The shoulder reducer of a robot arm needs a stand on the turret's floor. Datum: the shoulder axis at the reducer's seat, x to the rear, in mm.

- The reducer has a 140 body that reaches 38 behind its seat, and a 170 flange with twelve M6 screws on a 158 circle, the first at 15°.
- A brake behind hangs on three M5 posts on the same circle, at 60°, 180° and 300°.
- The floor lies 78 below the axis. M8 screws come up through it at x −50, 50 and 74, 20 behind the seat. Under the axis it has a recess 76 long and 7.5 deep.
- The arm loads the stand with 232 N m steadily and 600 N m at peak. It swings from the front over the top to 19° above level at the rear, so the load can tip the stand either way.
- The space behind the seat is free for 40. The floor ends in front at x −68, and the turret's roof passes 86.5 from the axis in front and above.
- 30 a year; the turret is closed to rain.

At 600 N m the stand must not flex, or the reducer's bearing goes out of line. It is therefore one solid plate of aluminium 7075-T6, 28 mm thick, milled in three set-ups.

A ring 170 mm across surrounds the 140.04 mm bore that centres the reducer. This leaves 15 mm of wall for the screw circle. The M6 threads are 14 mm deep from the front and the brake's M5 threads 9 mm deep from behind. They stand 15° apart, so the holes pass each other.

The ring reaches 85 mm down, 7 mm below the floor's surface, and sits in the recess. Cutting it flat there would thin the wall to 8 mm.

The foot is 151 mm long. With the arm to the front the load lifts its rear end, and two of the three M8 screws stand there. Tipping about the front edge, the rearmost carries about 600 × 0.14 / 0.033 = 2.5 kN at peak. With the arm to the rear the foot tips about its rear edge, and the single front screw carries more, about 600 × 0.135 / 0.0196 = 4.1 kN, in a thread 17 mm deep. A stainless M8 screw of class A2-70 yields at 450 × 36.6 = 16.5 kN, so it holds.

The part in FreeCAD (millimetres):

```python
"""Shoulder bracket; y points down, and z out of the seat toward the arm."""

import math
import FreeCAD as App
import Part
from FreeCAD import Vector

PITCH = {3: 0.5, 4: 0.7, 5: 0.8, 6: 1, 8: 1.25, 10: 1.5}
BASE_Z = 98
BASE_T = 12
BASE_TOP = BASE_Z + BASE_T
SHOULDER_AT = (-145, 188)
BRACKET_T = 28
BRACKET_FEET = (-50, 50, 74)
BRACKET_FEET_Z = -20
SHOULDER = dict(od=170, pcd=158, m=6, body=140)
XY = App.Placement()
XZ = App.Placement(Vector(0, 0, 0), App.Rotation(Vector(1, 0, 0), 90))


def polar(r, angle):
    return r * math.cos(math.radians(angle)), r * math.sin(math.radians(angle))


def ring_of(pcd, count, start=0):
    return [polar(pcd / 2, start + 360 * k / count) for k in range(count)]


def slab(points, z0, z1):
    corners = [Vector(x, y, z0) for x, y in points]
    return Part.Face(Part.makePolygon(corners + corners[:1])).extrude(Vector(0, 0, z1 - z0))


def bore(d, z0, z1, at, plane=XY):
    return [Part.makeCylinder(d / 2, abs(z1 - z0), Vector(x, y, min(z0, z1))).transformed(plane.toMatrix())
            for x, y in at]


def tapped(m, z0, z1, at, plane=XY):
    """Blind threads from z0 to z1, drilled three pitches deeper."""
    drill = round(m - PITCH[m] + 0.01, 1)
    return bore(m, z0, z1, at, plane) + bore(drill, z1, z1 + math.copysign(3 * PITCH[m], z1 - z0), at, plane)


def lead_in(part, d, centre, size=0.5):
    """Chamfers the round edge of that diameter about that point."""
    edges = [e for e in part.Edges if isinstance(e.Curve, Part.Circle)
             and abs(2 * e.Curve.Radius - d) < 0.01 and (e.Curve.Center - centre).Length < 0.01]
    return part.makeChamfer(size, edges)


BRAKE_POSTS = ring_of(SHOULDER["pcd"], 3, 60)

foot, r = SHOULDER_AT[1] - BASE_TOP, SHOULDER["od"] / 2
bracket = Part.makeCylinder(r, BRACKET_T, Vector(0, 0, -BRACKET_T))
bracket = bracket.fuse(slab([(r, 0), (r, foot), (-66, foot), polar(r, 170)], -BRACKET_T, 0)).removeSplitter()
bracket = bracket.cut(Part.makeCylinder((SHOULDER["body"] + 0.04) / 2, BRACKET_T, Vector(0, 0, -BRACKET_T)))
bracket = lead_in(bracket, SHOULDER["body"] + 0.04, Vector(0, 0, 0))
bracket = bracket.cut(tapped(SHOULDER["m"], 0, -14, ring_of(SHOULDER["pcd"], 12, 15)))
bracket = bracket.cut(tapped(5, -BRACKET_T, 9 - BRACKET_T, BRAKE_POSTS))
bracket = bracket.cut(tapped(8, -foot, 17 - foot, [(x, BRACKET_FEET_Z) for x in BRACKET_FEET], XZ))

result = bracket.removeSplitter()
Part.show(result)
```
